This piece hooks one flange of a vacuum joint and carries the nut that pulls a sliding claw toward it. Heights run from the flange's groove floor toward the nut; depths from the stud's axis toward the flange.

- Flange: 95 mm across or more, edge at depth 7.5. Rim 2.5 wide, 2 high; groove ends 7.5 inside the edge.
- Claw's channel, joint tight: height −10 to 24.4. Round floor of radius 6.35 centred at depth 0.2, sides flaring 8° each, front open.
- Claw's hole: 10.5 diameter, centred at depth −0.2, height 24.4 to 33.4.
- Then a 2 mm washer and an M10 × 1.5 nut, 8.4 high.
- The claw must move 2 mm closer and 4 mm away with the nut fully threaded.
- The piece must not turn under the spanner.
- Pull at the groove: 8 kN, rarely; 5 kN normally.
- −196 to 300 °C, clean room, no rust or flakes.
- 20,000 a year.

The groove lies about 12 mm from the stud's axis, so 8 kN brings 99 Nm of tilt. A 9 mm shank alone would see nearly 1,400 MPa. The head must lean on the claw instead.

It is 28 mm long and repeats the channel's section at radius 6.1, which leaves 0.05 mm behind the heel. A taper of half a degree makes the heel touch first, and the flared flats stop rotation. The shoulder leaves 6.9 mm of closing travel.

The jaw is 7.5 mm thick under the notch: 183 MPa at 5 kN and 293 MPa at 8 kN. Stainless steel 316L would bear the 5 kN only near room temperature: at 300 °C it yields at about 120 MPa, so even 5 kN would bend the jaw. A thicker jaw would not be enough: 8 kN also puts 138 MPa on the thread's 58 mm², and the claw's hole leaves no room for a thicker stud. The piece is therefore made of alloy 718, cast and age-hardened, which at 300 °C yields only above 600 MPa, twice what the jaw sees at 8 kN. The lip starts 3.5 mm inside the flange edge, clear of the curved rim, and ends in a flat land.

Alloy 718 stays tough in the cold and needs no coating. Investment casting forms hook and head without cutting most of a bar away. The stud is then turned and threaded on a centre hole.

CAD program (CadQuery, mm):

```python
"""Hook bolt, of alloy 718, cast and age-hardened. Z runs from the jaw's underside toward the nut, so the groove floor, height 0, is at z = 10.5; x is the depth."""

from math import cos, radians, sin, tan
import cadquery as cq

THREAD_D = 10
STEP_X, TIP_X = 7.5, 13.8
CROWN = 0.2  # the round of the lip is flattened by this, to a land that bears on the groove's floor
FLARE = 8  # degrees by which each side spreads from the round back
CORNER_R, EDGE_R = 1, 0.8
BOLT_LENGTH, HEAD_LENGTH, THREAD_LENGTH = 67, 28, 28.5
THREAD_Z = BOLT_LENGTH - THREAD_LENGTH
HEAD_R, HEAD_TAPER, HEAD_FRONT, RAMP_Z, HOOK_R = 6.1, 0.5, 6, 12.5, 6
LIP_X, LIP_Z, NOTCH_Z = 11, 10.5, 7.5
SHANK_D, THREAD_CHAMFER = 9, 1
RUN_OUT = (THREAD_D - SHANK_D) / 2
CENTRE_D, CENTRE_ANGLE, PILOT_D, PILOT_DEPTH = 3.35, 60, 1.6, 3.4  # DIN 332-A centre hole in the stud's end
OVER = 20  # sketches that trim a piece reach this far


def wedge(radius, front=OVER):
    """Section of the head: a round back that runs into two flaring sides."""
    x, y = -radius * sin(radians(FLARE)), radius * cos(radians(FLARE))
    half = y + (front - x) * tan(radians(FLARE))
    return (
        cq.Workplane("XY")
        .moveTo(x, y)
        .threePointArc((-radius, 0), (x, -y))
        .lineTo(front, -half)
        .lineTo(front, half)
        .close()
    )


def outline(*corners):
    """A polygon of corners (u, v), or (u, v, radius) where it is rounded."""
    points = [corner[:2] for corner in corners]
    shape = cq.Sketch().polygon(points + points[:1])
    for u, v, radius in (corner for corner in corners if len(corner) == 3):
        shape = shape.reset().vertices(cq.selectors.NearestToPointSelector((u, v, 0))).fillet(radius)
    return shape.reset()


# Head, deepest at the heel behind the hook; the side profile trims it to length
head = wedge(HEAD_R).extrude(HEAD_LENGTH + 1, taper=HEAD_TAPER)

# Hook, lip, notch and step
profile = outline(
    (-OVER, 0), (TIP_X, 0, HOOK_R), (TIP_X, LIP_Z + CROWN, CORNER_R), (LIP_X, LIP_Z + CROWN, CORNER_R),
    (LIP_X, NOTCH_Z, EDGE_R), (STEP_X, NOTCH_Z, EDGE_R), (STEP_X, LIP_Z, CORNER_R),
    (HEAD_FRONT, RAMP_Z, CORNER_R), (HEAD_FRONT, HEAD_LENGTH, CORNER_R), (-OVER, HEAD_LENGTH))
side = cq.Workplane("XZ", origin=(0, OVER, 0)).placeSketch(profile).extrude(2 * OVER)

# Round the rim of both sides, but not the lines where they run smoothly into the back
bolt = (
    head.intersect(side)
    .edges("not |Y")
    .filter(lambda e: e.Center().x > 0 or not 1 < e.Center().z < HEAD_LENGTH - 1)
    .fillet(EDGE_R)
)

# Shank and M10 thread, which is cut and not rolled
shank, crest = SHANK_D / 2, THREAD_D / 2
stud = (
    cq.Workplane("XZ")
    .polyline([
        (0, RAMP_Z), (shank, RAMP_Z), (shank, THREAD_Z - RUN_OUT), (crest, THREAD_Z),
        (crest, BOLT_LENGTH - THREAD_CHAMFER), (crest - THREAD_CHAMFER, BOLT_LENGTH), (0, BOLT_LENGTH)])
    .close()
    .revolve(360, (0, 0, 0), (0, 1, 0))
)
bolt = (
    bolt.union(stud)
    .edges("%CIRCLE")
    .filter(lambda e: abs(e.radius() - shank) < 1e-4 and abs(e.Center().z - HEAD_LENGTH) < 1e-3)
    .fillet(EDGE_R)
)

# Land and centre hole
above_land = cq.Workplane("XY", origin=(LIP_X, 0, LIP_Z)).box(OVER, 2 * OVER, OVER, centered=(False, True, False))
result = (
    bolt.cut(above_land)
    .faces(">Z")
    .workplane()
    .cskHole(PILOT_D, CENTRE_D, CENTRE_ANGLE, depth=PILOT_DEPTH)
)
```
